- Carries the free side of a tilting camera; a motor drives the other side.
- Datum: the outer face of the camera cradle's cheek, on the tilt axis; distances run outward.
- Cheek: 2 mm thick, with a 12.3 mm hole and four M3 screws on a 20 mm circle, put in from inside.
- Bearing: 10 x 19 x 5 mm, from 6 to 11 mm. Its inner ring is 12.9 mm across. The fixed arm round it starts at 6 mm.
- End stop: a 3 x 10 mm pin, pressed in 14 mm from the axis, runs in a slot in that arm.
- Three leads of up to 2 mm pass along the axis, in a sleeve 5.96 mm across.
- Loads: 0.4 kg at 86 m/s², shared with the motor's side (17 N here); 0.2 N m against the stop.
- -30 to 40 °C. One per drone, 200 drones a year.

The bearing and the leads set the sizes here, not the load: 17 N is nothing for a 10 mm journal. I turn the axle from 6061-T6, so spigot, journal and bore come out on one axis.

A 12 mm spigot centres it in the cheek. The flange is 35 mm across and 5 mm thick, which gives the four M3 threads depth and leaves 2 mm of metal outside the stop pin's hole. The pin meets 0.2 N m / 14 mm = 14 N at the stop. Its hole is 2.97 mm, for a press fit.

Outside the flange a 12 mm shoulder, 1 mm high, touches only the bearing's inner ring and keeps the flange off the fixed arm. The journal is 9.99 mm, an easy sliding fit, so the camera comes apart without a puller.

The 6 mm bore takes the sleeve and leaves 2 mm of wall under the bearing.

The model, in CadQuery:

```python
"""Tilt axle."""

import cadquery as cq

GIMBAL_BELL_PCD = 20
GIMBAL_SHAFT = 12
CRADLE_T = 2
AXLE_FLANGE = 5
AXLE_SHOULDER = 1
BEARING_IN = 10
BEARING_W = 5
STOP_PIN = (3, 10)
STOP_PIN_R = 14

STOP_HOLE = STOP_PIN[0] - 0.03

r, top = BEARING_IN / 2 - 0.005, AXLE_FLANGE + AXLE_SHOULDER
flange, spigot = STOP_PIN_R + 3.5, GIMBAL_SHAFT / 2

axle = (
    cq.Workplane("XZ")
    .polyline([
        (3, -CRADLE_T),
        (spigot - 0.4, -CRADLE_T),
        (spigot, 0.4 - CRADLE_T),
        (spigot, 0),
        (flange, 0),
        (flange, AXLE_FLANGE),
        (spigot, AXLE_FLANGE),
        (spigot, top),
        (r, top),
        (r, top + BEARING_W - 0.5),
        (r - 0.5, top + BEARING_W),
        (3, top + BEARING_W),
    ])
    .close()
    .revolve(360, (0, 0, 0), (0, 1, 0))
    .copyWorkplane(cq.Workplane("XY"))
    .polarArray(GIMBAL_BELL_PCD / 2, 45, 360, 4)
    .circle(3 / 2)
    .cutBlind(AXLE_FLANGE)
    .copyWorkplane(cq.Workplane("XY"))
    .pushPoints([(-STOP_PIN_R, 0)])
    .circle(STOP_HOLE / 2)
    .cutBlind(AXLE_FLANGE)
)

result = axle
```
